This is the body half that carries the cutting side of a hand wire stripper. x and y count from the pivot, head toward −x; z counts from the handles' middle plane. The halves meet at y = 0 and swing apart 21.5°, at most 26°.

- Pivot: 4.95 mm. Round it turns a 9 mm thick handle; the other half's lugs, 6 mm in radius, reach z ±7.8.
- Fixed blade: lies on y = 4.5, with backs at x = −42 (z 12 to 16) and −38.8 (up to z 7.5). Takes 630 N at worst.
- M3 screws at x/z −46.3/9.5 (countersunk, from the seam) and −41.6/1.9 (from outside).
- Sliding blade's bar: z −5.2 to −1.2, stopped at x = −25.5 when shut. A link from the handle moves it 8 mm toward −x to open, where its other end stops at x = −72.6.
- Latch pin: 3 mm, at x/y −18.6/3.5, 130 N.
- Closing spring: 2.8 mm wire coiled round the pivot axis at the back, at least 18.6 mm inside; leg tip at x/y −33/8.5, z −17.

Dry workshop, 50,000 a year.

So many seats on one piece, at this volume, call for a die casting, in aluminium A380 to keep the head light. It pulls square to the seam, with 1° of draft outside and 2° inside. Two plates, 3.1 mm thick at the seam and 9.4 mm apart there, take the handle between them, and a 4.5 mm wall joins them and carries the blades.

Round bosses lie outside the other half's lugs with 0.15 mm of play. The front one has a radius of 11 mm. The rear one is a 17.2 mm arbor inside the spring coil, and a grooved rib holds the spring's leg.

Milling is kept to the faces that set the blades: the slide's way, its tail stop and two lugs behind the fixed blade, each lug 2 mm high. After draft the lower, smaller lug offers about 2.4 × 2 = 4.8 mm², so 630 N bears on it with about 130 MPa. The thickest wire presses below this lug and would load it more, so there the screws' grip must help.

CAD program (FreeCAD, mm):

```python
"""Blade half."""

import math

import FreeCAD as App
import Part
from FreeCAD import Vector

TIP, FRONT = -74.5, -38.5  # where the back plate and the front plate begin
FLANK = [(TIP - 1, 10.3), (-32, 17.3), (1, 34)]  # three points of the hollow flank
SHOULDER_R, TIP_R, PLATE_EDGE_R = 12.5, 2.5, 0.8
PLATE_OUT, PLATE_IN = 7.8, 4.7  # faces of the plates at the seam
PLATE_MID = (PLATE_OUT + PLATE_IN) / 2
DRAFT, CORE_DRAFT = 1, 2
SHOULDER_SWING, SHOULDER_END = 26, 11.2  # a thick wire in the jaws opens the head past its usual 21.5°, at most until the halves' shoulders meet
WALL, WALL_EDGE_R, HEAD_TOP = 4.5, 0.5, 18
WINDOW, WINDOW_FLOOR = (-64.6, -50), -1.4
TIP_CHAMFER = (4, 3)
FIN_T, FIN_MID, FIN_END = 3.7, (-32, 10.4), -23
HEEL_STOP_TOP = 0.5  # a rib at the tip stops the bar of the open slide
WALL_END, WEB_T, WEB_END = -38, 1.4, -22.5  # a thin web passes the link's eye
TAIL_STOP_TOP, WAY_STOCK, WAY_R = -1.15, 0.5, 2  # a block under the link, milled with the slide's way, stops the shut slide and spares the knife points
PAD_END, PAD_TOP, PAD_ABOVE = -15, -3.4, 2.8  # pads on the plates seat the latch pin
ANCHOR_X, ANCHOR_FLARE, ANCHOR_LIP, ANCHOR_GROOVE = (-31, -26), 1, 0.9, 0.5  # a grooved rib on the back holds this half's leg of the closing spring
LUG_R, LUG_ROOM, LUG_PLAY = 6, 6.35, 0.15  # the clamp half's lugs lie under the bosses
BOSS_R, BOSS_TOP, BOSS_FLAT = 11, 10, 4
ARBOR_R, ARBOR_END = 8.6, -12.6  # the back boss carries the closing spring
BORE, PRESS = 5, 0.03  # the pivot's bores; holes for pins are reamed undersize
SCREWS = [(-46.3, 9.5), (-41.6, 1.9)]  # x and z
M3 = 3
SETTING_HOLE = 3.4  # fixed blade and jaw are pushed onto their stops before the screws are tightened
COUNTERSINK = 6.8
FORK = (-7, 23.8)
SPREAD = 15  # each handle springs this much further open, so far that the slides stay open while the head snaps shut
FIXED_T = 2.8
JAW_T = 2.55
SLIDE_Y = WALL + FIXED_T / 2
WALL_LEAN = WALL * math.tan(math.radians(CORE_DRAFT))
FIXED_END = -38.8
BAR_BOTTOM = -5.2
TAIL = -27
TAIL_END = TAIL + 1.5
BAR_HEEL = -64.6  # the bar ends short of the heel, which passes over the rib at the tip
FIXED_BACK = -42
BACK_STOPS, BACK_STOP_H = [(FIXED_BACK, WALL_END - 0.2, 12, 15.5), (FIXED_END, FRONT + 1, 4.8, 7.6)], 2
LINK_LENGTH = math.dist(FORK, (TAIL, SLIDE_Y))
FORK_OPEN = App.Rotation(Vector(0, 0, 1), SPREAD).multVec(Vector(*FORK, 0))
TRAVEL = TAIL - FORK_OPEN.x + math.sqrt(LINK_LENGTH**2 - (FORK_OPEN.y - SLIDE_Y) ** 2)
WAY_START = BAR_HEEL - TRAVEL + 0.1
LATCH_AT = (-18.6, 3.5)
PIN_D = 3
LATCH_BORE_TOP = 5
CLOSER_WIRE = 2.8
CLOSER_R = 11
CLOSER_TURNS = 2
CLOSER_PITCH = 2.85
CLOSER_Z = -9.3
CLOSER_TIP = (-33, 8.5)
CLOSER_ENDS = [(CLOSER_TIP[0], -CLOSER_TIP[1]), CLOSER_TIP]  # the legs cross, so that opening winds the coil tighter


def tan(degrees):
    return math.tan(math.radians(degrees))


def polar(radius, degrees):
    return radius * math.cos(math.radians(degrees)), radius * math.sin(math.radians(degrees))


def winding(first, last, radius, turns):
    """Two legs from these points meet a clockwise coil about the origin: the angle of entry and the angle wound."""
    enter, leave = (math.degrees(math.atan2(y, x) + way * math.acos(radius / math.hypot(x, y))) for (x, y), way in ((first, -1), (last, 1)))
    return enter, (enter - leave) % 360 + 360 * turns


CLOSER_ENTER, CLOSER_WRAP = winding(*CLOSER_ENDS, CLOSER_R, CLOSER_TURNS)
CLOSER_LOW = CLOSER_Z - CLOSER_PITCH * CLOSER_WRAP / 360  # height of the blade half's leg


def outline(corners):
    """A closed wire through the corners (x, y) or (x, y, radius)."""
    points = [Vector(c[0], c[1], 0) for c in corners]
    bends = []
    for i, corner in enumerate(points):
        if len(corners[i]) == 2:
            bends.append([corner])
            continue
        radius = corners[i][2]
        back = (points[i - 1] - corner).normalize()
        ahead = (points[(i + 1) % len(points)] - corner).normalize()
        angle = back.getAngle(ahead) / 2
        reach = radius / math.tan(angle)
        middle = (back + ahead).normalize() * (radius / math.sin(angle) - radius)
        bends.append([corner + back * reach, corner + middle, corner + ahead * reach])
    edges = []
    for i, bend in enumerate(bends):
        edges.append(Part.LineSegment(bends[i - 1][-1], bend[0]).toShape())
        if len(bend) == 3:
            edges.append(Part.Arc(*bend).toShape())
    return Part.Wire(edges)


def along_x(corners):
    """A long prism whose section is given in y and z."""
    prism = Part.Face(outline(corners)).extrude(Vector(0, 0, 240))
    prism.Placement = App.Placement(Vector(-120, 0, 0), App.Rotation(Vector(1, 1, 1), 120))
    return prism


def cylinder(height, radius):
    """A cylinder on the pivot's axis, centred on the origin."""
    return Part.makeCylinder(radius, height, Vector(0, 0, -height / 2))


def plate_section(up):
    """A plate thins away from the seam, for draft."""
    spans = (-LUG_R - 1, 0, 35)
    return along_x([*((y, up * (PLATE_OUT - abs(y) * tan(DRAFT))) for y in spans), *((y, up * (PLATE_IN + abs(y) * tan(CORE_DRAFT))) for y in spans[::-1])])


def upright_edges(prism):
    """The edges along z of a prism that is centred on z = 0, from left to right."""
    return sorted((e for e in prism.Edges if abs(e.CenterOfMass.z) < 1), key=lambda e: e.CenterOfMass.x)


def plate(start, up):
    """The front (up = 1) or back (up = -1) plate of a half."""
    shoulder = polar(SHOULDER_END, SHOULDER_SWING / 2)
    corners = [FLANK[2], shoulder, polar(LUG_R + LUG_PLAY, SHOULDER_SWING / 2), (LUG_R, 0), (FLANK[0][0], 0), FLANK[0]]
    flank = Part.Wire([
        Part.Arc(*(Vector(x, y, 0) for x, y in FLANK)).toShape(),
        *Part.makePolygon([Vector(x, y, 0) for x, y in corners]).Edges,
    ])
    waste = outline([(TIP - 2, 0), (start, 0), (start + 30 * tan(CORE_DRAFT), 30), (TIP - 2, 30)])
    plan = Part.Face(flank).cut(Part.Face(waste)).Faces[0]
    part = plan.translated(Vector(0, 0, -PLATE_OUT - 1)).extrude(Vector(0, 0, 2 * (PLATE_OUT + 1)))
    part = part.makeFillet(SHOULDER_R, [max(upright_edges(part), key=lambda e: e.CenterOfMass.y)])
    part = part.makeFillet(TIP_R, [upright_edges(part)[1]])
    part = part.common(plate_section(up))
    outside = max(part.Faces, key=lambda f: up * f.CenterOfMass.z)
    return part.makeFillet(PLATE_EDGE_R, [e for e in outside.Edges if e.CenterOfMass.y > shoulder[1]])


def upright(wire, thickness, edge=0):
    """A wall that stands on the seam, toward +y; the wire is in x and z."""
    top = wire.makeOffset2D(-thickness * tan(CORE_DRAFT), join=2).Wires[0].translated(Vector(0, 0, -thickness))
    part = Part.makeLoft([wire, top], True)
    if edge:
        part = part.makeFillet(edge, min(part.Faces, key=lambda f: f.CenterOfMass.z).Edges)
    return part.rotated(Vector(0, 0, 0), Vector(1, 0, 0), 90)


def anchor(leg_z):
    """The rib for a leg of the closing spring; its grooved face runs along the leg."""
    end, r = leg_z - CLOSER_WIRE / 2 - ANCHOR_LIP, CLOSER_WIRE / 2
    rib = outline([(ANCHOR_X[0] - ANCHOR_FLARE, -PLATE_MID), (ANCHOR_X[0], end, 0.8), (ANCHOR_X[1], end, 0.8), (ANCHOR_X[1] + ANCHOR_FLARE, -PLATE_MID)])
    groove = Part.makeCylinder(r, 30, Vector(0, -15, 0), Vector(0, 1, 0))
    room = Part.makeBox(10, 30, 30, Vector(r - ANCHOR_GROOVE - 10, -15, -15))
    leg = groove.fuse(room)
    leg.Placement = App.Placement(Vector(*CLOSER_TIP, leg_z), App.Rotation(Vector(0, 0, 1), -CLOSER_ENTER))
    return upright(rib, CLOSER_TIP[1]).cut(leg)


def fin_outline():
    """The fin's hollow edge ends in a rounded tip at the front."""
    r = 0.6
    low, foot = Vector(FIN_END, PLATE_OUT - 0.2, 0), Vector(FRONT, PLATE_MID, 0)
    hollow = Part.Arc(low, Vector(*FIN_MID, 0), Vector(FRONT, HEAD_TOP, 0)).toShape().Curve
    reach = hollow.Radius + r
    x = FRONT + r
    centre = Vector(x, hollow.Center.y - math.sqrt(reach**2 - (x - hollow.Center.x) ** 2), 0)
    to_hollow = (hollow.Center - centre).normalize()
    to_front = Vector(-1, 0, 0)
    start, end = centre + to_hollow * r, centre + to_front * r
    return Part.Wire([
        *Part.makePolygon([foot, Vector(FIN_END, PLATE_MID, 0), low]).Edges,
        Part.Arc(low, Vector(*FIN_MID, 0), start).toShape(),
        Part.Arc(start, centre + (to_hollow + to_front).normalize() * r, end).toShape(),
        Part.LineSegment(end, foot).toShape(),
    ])


def half(seat_top, leg_z):
    """What both halves share, on the +y side of the seam. seat_top: height of the wall behind the fixed blade or jaw."""
    wall = outline([(TIP, -PLATE_MID), (WALL_END, -PLATE_MID), (WALL_END, seat_top), (WINDOW[1], seat_top, 0.8), (WINDOW[1], WINDOW_FLOOR, 0.3), (WINDOW[0], WINDOW_FLOOR, 0.3),
                    (WINDOW[0], HEAD_TOP, 0.8), (TIP + TIP_CHAMFER[0], HEAD_TOP, 2), (TIP, HEAD_TOP - TIP_CHAMFER[1], 1)])
    web = outline([(FRONT - 1, -PLATE_MID), (WEB_END, -PLATE_MID), (WEB_END, PLATE_MID), (FRONT - 1, PLATE_MID)])
    tail = TAIL_END - WAY_STOCK
    tail_stop = outline([(tail, -PLATE_MID), (PAD_END, -PLATE_MID), (PAD_END, PAD_TOP, 0.8), (WEB_END, PAD_TOP), (WEB_END, TAIL_STOP_TOP, 0.5), (tail, TAIL_STOP_TOP)])
    heel = BAR_HEEL - TRAVEL + WALL_LEAN
    heel_stop = outline([(TIP, -PLATE_MID), (heel, -PLATE_MID), (heel, HEEL_STOP_TOP, 0.8), (TIP, HEEL_STOP_TOP)])
    return (
        plate(TIP, -1)
        .fuse(upright(wall, WALL, WALL_EDGE_R))
        .fuse(plate(FRONT, 1))
        .fuse(upright(fin_outline(), FIN_T, 0.4))
        .fuse(upright(web, WEB_T))
        .fuse(upright(heel_stop, WALL + JAW_T))
        .fuse(upright(tail_stop, WALL + JAW_T))
        .fuse(anchor(leg_z))
    )


def lug_room():
    """What the clamp half needs between the blade half's bosses."""
    reach = 2 * BOSS_R
    swing = outline([(-reach, 0), (-reach, -reach), (reach, -reach), polar(reach, SHOULDER_SWING / 2), (0, 0)])
    return (
        Part.Face(swing)
        .extrude(Vector(0, 0, 2 * BOSS_TOP))
        .translated(Vector(0, 0, -BOSS_TOP))
        .fuse(cylinder(2 * BOSS_TOP, LUG_ROOM))
        .common(along_x([(y, up * (PLATE_OUT + LUG_PLAY - y * tan(DRAFT))) for y, up in ((-reach, 1), (reach, 1), (reach, -1), (-reach, -1))]))
    )


def blade_casting():
    root, fall = PLATE_OUT - 1, BOSS_R * tan(DRAFT)
    # The boss runs out into its own plate
    boss = cylinder(3 * BOSS_TOP, BOSS_R).common(
        along_x([(-2 * BOSS_R, root), (-2 * BOSS_R, BOSS_TOP - 2 * fall), (0, BOSS_TOP), (BOSS_FLAT + 2, BOSS_TOP - (BOSS_FLAT + 2) * tan(DRAFT), 10), (BOSS_R + 1, root + 0.2), (BOSS_R + 1, root)])
    )
    arbor = cylinder(-3 * ARBOR_END, ARBOR_R).common(
        along_x([(-BOSS_R, -root), (-BOSS_R, ARBOR_END + fall), (0, ARBOR_END), (BOSS_R, ARBOR_END + fall), (BOSS_R, -root)])
    )
    pad = outline([(WEB_END - 1, PAD_ABOVE, 0.8), (PAD_END, PAD_ABOVE, 0.8), (PAD_END, PLATE_MID), (WEB_END - 1, PLATE_MID)])
    part = half(HEAD_TOP, CLOSER_LOW).fuse(boss).fuse(arbor).fuse(upright(pad, WALL + JAW_T))
    for face, rear, low, high in BACK_STOPS:
        stop = outline([(face - WAY_STOCK, low, 0.5), (rear, low, 0.5), (rear, high, 0.5), (face - WAY_STOCK, high, 0.5)])
        part = part.fuse(upright(stop, WALL + BACK_STOP_H))
    return part.cut(lug_room())


def machined_half(casting, pin, pin_top):
    way = outline([(WAY_START, BAR_BOTTOM, WAY_R), (TAIL_END, BAR_BOTTOM, WAY_R), (TAIL_END, 0), (WAY_START, 0)])
    way = Part.Face(way).extrude(Vector(0, 0, -FLANK[2][1]))
    way.Placement = App.Placement(Vector(0, WALL, 0), App.Rotation(Vector(1, 0, 0), 90))
    part = casting.cut(way).cut(cylinder(4 * BOSS_TOP, BORE / 2))
    for x, z in SCREWS:
        part = part.cut(Part.makeCylinder(M3 / 2, WALL, Vector(x, 0, z), Vector(0, 1, 0)))
    return part.cut(Part.makeCylinder((PIN_D - PRESS) / 2, 2 * PLATE_OUT, Vector(*pin, pin_top - 2 * PLATE_OUT)))


part = machined_half(blade_casting(), LATCH_AT, LATCH_BORE_TOP)
setting = Vector(SCREWS[0][0], 0, SCREWS[0][1])
part = part.cut(Part.makeCylinder(SETTING_HOLE / 2, WALL, setting, Vector(0, 1, 0)))
part = part.cut(Part.makeCone(COUNTERSINK / 2, 0, COUNTERSINK / 2, setting, Vector(0, 1, 0)))
for face, _, low, high in BACK_STOPS:
    part = part.cut(Part.makeBox(WAY_R, FIXED_T, high - low, Vector(face - WAY_R, WALL, low)))

result = part.removeSplitter()
Part.show(result)
```
